Granules are poured into a drone's hopper through an upright chute, which also holds part of the load. Heights are in mm from its foot.
- Foot: it stands on a gasket over the hopper's neck, whose opening is 222 x 122 with cut corners. A sleeve surrounds it, 233 x 133 inside at the foot, widening by 3 degrees a side up to 33. Two M4 screws enter through the sleeve's short sides at 17, each 20 behind the middle.
- At 162 it passes a notch 251 wide in the nose cover.
- Top: a lid of 262 x 162 with cut corners closes at 295. Its foam seal runs 1.5 to 5.5 in from the edge and is squeezed to 2. Inside the seal, a rim of 246 x 146 on the lid reaches down into the mouth, to 288.
- The lid's hinge needs two M4 threads at the rear, 40 apart, at 269. Its two catches need one each at the front, 104 apart, at 270.
- Fertiliser, sun, rain; keep it light.
- 120 a year.

This is a large, light hollow body that fertiliser must not attack. HDPE suits that, and rotomoulding makes it in one piece from a simple mould at 120 a year. Plain HDPE turns brittle in the sun, so the powder is a black, UV-stabilised grade.

It is moulded shut, with a 3 mm wall, and both ends are cut open afterwards. The body is 293 mm high. It widens by 3 degrees a side from 231 x 131 at the foot to 262 x 162 at the top. The taper follows the sleeve with 0.8 mm of play, releases the moulding, and gives a wide mouth to pour into. It holds about 9 litres.

The foot is cut to the neck's 222 x 122. The top is cut to 248 x 148, which leaves a flat rim 7 mm wide, so the seal has a full seat. The lid's own rim clears the cut by 1 mm a side.

A 3 mm HDPE wall won't hold an M4 thread. Six 6 mm holes take rivet nuts for sleeve, hinge and catches.

CAD program (CadQuery, mm):

```python
"""Chute. Here z counts from the ground under the drone, so the foot is at z = 375; +y is the rear."""

import math
import cadquery as cq

SIDES = (1, -1)
RIVET_NUT_D = 6
TANK_WALL = 3
CHUTE_FOOT = 375
CHUTE_TOP = 668
CHUTE_DRAFT = 3
CHUTE_PLAN = [(131, 37), (87, 81)]
CHUTE_R = 24
CHUTE_SIDE, CHUTE_FRONT = CHUTE_PLAN[0][0], CHUTE_PLAN[1][1]
CATCH_X = 52


def tan(degrees):
    return math.tan(math.radians(degrees))


def grown(by, radius=None):
    """The chute's plan with every side moved outward; the corner radii follow unless given."""
    (x0, y0), (x1, y1) = CHUTE_PLAN
    along = by * tan(22.5)
    x0, y0, x1, y1 = x0 + by, y0 + along, x1 + along, y1 + by
    corners = [(x0, y0), (x1, y1), (-x1, y1), (-x0, y0), (-x0, -y0), (-x1, -y1), (x1, -y1), (x0, -y0)]
    return cq.Sketch().polygon([*corners, corners[0]]).vertices().fillet(radius or CHUTE_R + by)


def waist(z):
    """How far the chute lies inside its rim at a height."""
    return (CHUTE_TOP - z) * tan(CHUTE_DRAFT)


def on_chute(azimuth, z):
    """A workplane on a wall of the chute: z out of it, y up along it."""
    reach = (CHUTE_FRONT if azimuth % 180 else CHUTE_SIDE) - waist(z)
    a, lean = math.radians(azimuth), math.radians(CHUTE_DRAFT)
    return cq.Workplane(
        cq.Plane(
            origin=(reach * math.cos(a), reach * math.sin(a), z),
            xDir=(-math.sin(a), math.cos(a), 0),
            normal=(math.cos(a) * math.cos(lean), math.sin(a) * math.cos(lean), -math.sin(lean)),
        )
    )


def chute_body(inset):
    z0, z1 = CHUTE_FOOT + inset, CHUTE_TOP - inset
    foot, top = grown(-inset - waist(z0)), grown(-inset - waist(z1))
    return (
        cq.Workplane("XY", origin=(0, 0, z0))
        .placeSketch(foot, top.moved(cq.Location((0, 0, z1 - z0))))
        .loft(ruled=True)
    )


THROAT = grown(-20, 8)
FILLER = grown(-7)

CHUTE_SEATS = [on_chute(90 - 90 * s, CHUTE_FOOT + 17).center(20 * s, 0) for s in SIDES]
CATCH_SEATS = on_chute(270, CHUTE_TOP - 23).pushPoints([(s * CATCH_X, 0) for s in SIDES])
HINGE_SEATS = on_chute(90, CHUTE_TOP - 24).pushPoints([(s * 20, 0) for s in SIDES])

chute = (
    chute_body(0)
    .cut(chute_body(TANK_WALL))
    .cut(cq.Workplane("XY", origin=(0, 0, CHUTE_FOOT)).placeSketch(THROAT).extrude(5))
    .cut(cq.Workplane("XY", origin=(0, 0, CHUTE_TOP - 5)).placeSketch(FILLER).extrude(5))
)
for seats in [*CHUTE_SEATS, CATCH_SEATS, HINGE_SEATS]:
    chute = chute.cut(seats.circle(RIVET_NUT_D / 2).extrude(6, both=True))

result = chute
```
